Carrier of a flat LED light for clean rooms; 200 a year, little money for tooling. Datum: centre of the lower face, z up, mm.
- A plate 210 square, corners R1, closes the top at z 7.
- A cover 207.6 square and 1.5 thick lies flush at z 0, its corner at -x, -y cut by 5.9. Its eight M2 screws stand at x, y = 0 or ±92 and reach z 6.2. Under the lead's sleeve its upper face has a relief 6 wide and 0.4 deep.
- Locate an octagonal board under the plate: 169.6 across, corners cut by 29.9, tongue from x -54.8 to -5.2 down to y -100.8. Parts below it need the full depth.
- A 4.4 lead enters from -x at y -101, z 3.7, in a 5 x 9 sleeve showing 0.5 outside. Centre-line bends: 16 or more.
- At (-63, -93) a saddle, 10 x 18 (along y), seats at z 3.6 and presses the lead against z 6.3. M2 screws: y -98 and -88. Pull: 30 N.
- M4 mounting screws at (±92, ±60) reach z 6.

The frame has to locate a board, a cover and a lead within 7 mm. I mill it from 6061-T6 plate, which takes fine threads, and anodise it so that it doesn't shed.

All pockets open downward, so one set-up cuts them; inside radii are 3 mm or more. The board's room goes right through, 170 mm across, with 0.2 mm of play. The cover's recess is 208 mm square and 1.5 mm deep, inside a 1 mm rim, and its 6 mm cut corner keys the cover.

The lead's channel is 6 mm wide, bends on 20 mm and is 6.3 mm deep. Its 0.7 mm floor is thin, but the top plate backs it. The saddle's seat leaves 1 mm along each side.

The side hole is 5.2 mm across and opens into the channel's rounded end after about 5.5 mm, so the 9 mm sleeve covers both its edges. It is made in a jig, as are the M4 threads, which give the screws 4.5 mm of engagement.

CAD program (OpenSCAD, mm):

```openscad
// Frame.

$fn = 96;

SIDE = 210;
THICK = 8;
CORNER_R = 1;
TOP_T = 1;
FRAME_T = THICK - TOP_T;
COVER_T = 1.5;
RIM = 1;  // the frame's rim hides the cover's edge
RECESS_R = 3;
KEY_CUT = 6;  // the cover's cut corner at the lead: it fits one way only
PLAY = 0.2;
MOUNT_THREAD = 4;
MOUNT_X = 184;
MOUNT_Y = 120;
MOUNTS = [for (i = [-1, 1], j = [-1, 1]) [i * MOUNT_X / 2, j * MOUNT_Y / 2]];
THREAD = 2;
SCREW_PITCH = 92;
COVER_SCREWS = [for (i = [-1:1], j = [-1:1]) if (i != 0 || j != 0) [i * SCREW_PITCH, j * SCREW_PITCH]];
ROOM = 170;
ROOM_CUT = 30;
ROOM_R = 3.5;
BAY_L = 50;
BAY_W = 16;
BAY_AT = [ROOM_CUT - ROOM / 2 + BAY_L / 2, -(ROOM + BAY_W) / 2];
CABLE_Y = -101;
CABLE_Z = 3.7;
SLEEVE_D = 5;
SLEEVE_L = 9;
SLEEVE_OUT = 0.5;
ENTRY_D = SLEEVE_D + PLAY;
ENTRY_L = SLEEVE_L - SLEEVE_OUT;  // the sleeve covers both edges of the hole
CHANNEL_W = 6;
CHANNEL_R = 20;
FLOOR_T = 0.7;
CHANNEL_BENDS = [-90, -75];
SADDLE_L = 18;
SADDLE_W = 10;
SADDLE_T = 2;
SADDLE_GAP = 1;
SADDLE_AT = [-63, BAY_AT[1]];
SADDLE_Z = COVER_T + PLAY / 2;
SADDLE_HOLES = [[0, -5], [0, 5]];
SADDLE_SCREWS = [for (p = SADDLE_HOLES) SADDLE_AT + p];
EPS = 0.01;

module rounded(length, width, radius, at = [0, 0]) {
    translate(at)
        offset(r = radius)
            square([length - 2 * radius, width - 2 * radius], center = true);
}

module cable_channel() {
    steps = 12;
    angle = atan2(SADDLE_AT[1] - CABLE_Y, CHANNEL_BENDS[1] - CHANNEL_BENDS[0]);
    tangent = CHANNEL_R * tan(angle / 2);
    first = [CHANNEL_BENDS[0] - tangent, CABLE_Y + CHANNEL_R];
    second = [CHANNEL_BENDS[1] + tangent, SADDLE_AT[1] - CHANNEL_R];
    middle = concat(
        [[ENTRY_L - SIDE / 2, CABLE_Y]],
        [for (i = [0:steps]) let (a = -90 + angle * i / steps)
            first + CHANNEL_R * [cos(a), sin(a)]],
        [for (i = [0:steps]) let (a = 90 + angle * (1 - i / steps))
            second + CHANNEL_R * [cos(a), sin(a)]],
        [[BAY_AT[0], SADDLE_AT[1]]]
    );
    for (i = [0:len(middle) - 2])
        hull() {
            translate(middle[i]) circle(d = CHANNEL_W);
            translate(middle[i + 1]) circle(d = CHANNEL_W);
        }
}

module cover_recess() {
    s = SIDE / 2 - RIM;
    offset(r = RECESS_R) offset(delta = -RECESS_R)
        polygon([[-s + KEY_CUT, -s], [s, -s], [s, s], [-s, s], [-s, -s + KEY_CUT]]);
}

module led_room() {
    s = ROOM / 2;
    c = s - ROOM_CUT;
    bay_left = BAY_AT[0] - BAY_L / 2;
    bay_right = BAY_AT[0] + BAY_L / 2;
    bay_end = BAY_AT[1] - BAY_W / 2;
    // inner corners, then outer ones
    offset(r = -ROOM_R) offset(delta = ROOM_R)
        offset(r = ROOM_R) offset(delta = -ROOM_R)
            polygon([
                [bay_left, bay_end], [bay_right, bay_end], [bay_right, -s],
                [c, -s], [s, -c], [s, c], [c, s],
                [-c, s], [-s, c], [-s, -c], [-c, -s]
            ]);
}

module saddle_seat() {
    rounded(SADDLE_W + 2 * SADDLE_GAP, SADDLE_L + 2 * SADDLE_GAP, RECESS_R, SADDLE_AT);
}

// cuts a profile into the frame from z = 0 up
module pocket(depth) {
    translate([0, 0, -EPS])
        linear_extrude(depth + EPS)
            children();
}

module holes(places, diameter) {
    for (p = places)
        translate([p[0], p[1], -EPS])
            cylinder(d = diameter, h = FRAME_T + 2 * EPS);
}

module frame() {
    difference() {
        linear_extrude(FRAME_T) rounded(SIDE, SIDE, CORNER_R);
        pocket(FRAME_T + EPS) led_room();
        pocket(COVER_T) cover_recess();
        pocket(FRAME_T - FLOOR_T) cable_channel();
        pocket(SADDLE_Z + SADDLE_T) saddle_seat();
        // a facet, not an edge, lies along the channel's floor
        translate([-SIDE / 2 - EPS, CABLE_Y, CABLE_Z])
            rotate([0, 90, 0])
                rotate(180 / $fn)
                    cylinder(d = ENTRY_D, h = ENTRY_L + EPS);
        holes(concat(COVER_SCREWS, SADDLE_SCREWS), THREAD);
        holes(MOUNTS, MOUNT_THREAD);
    }
}

frame();
```
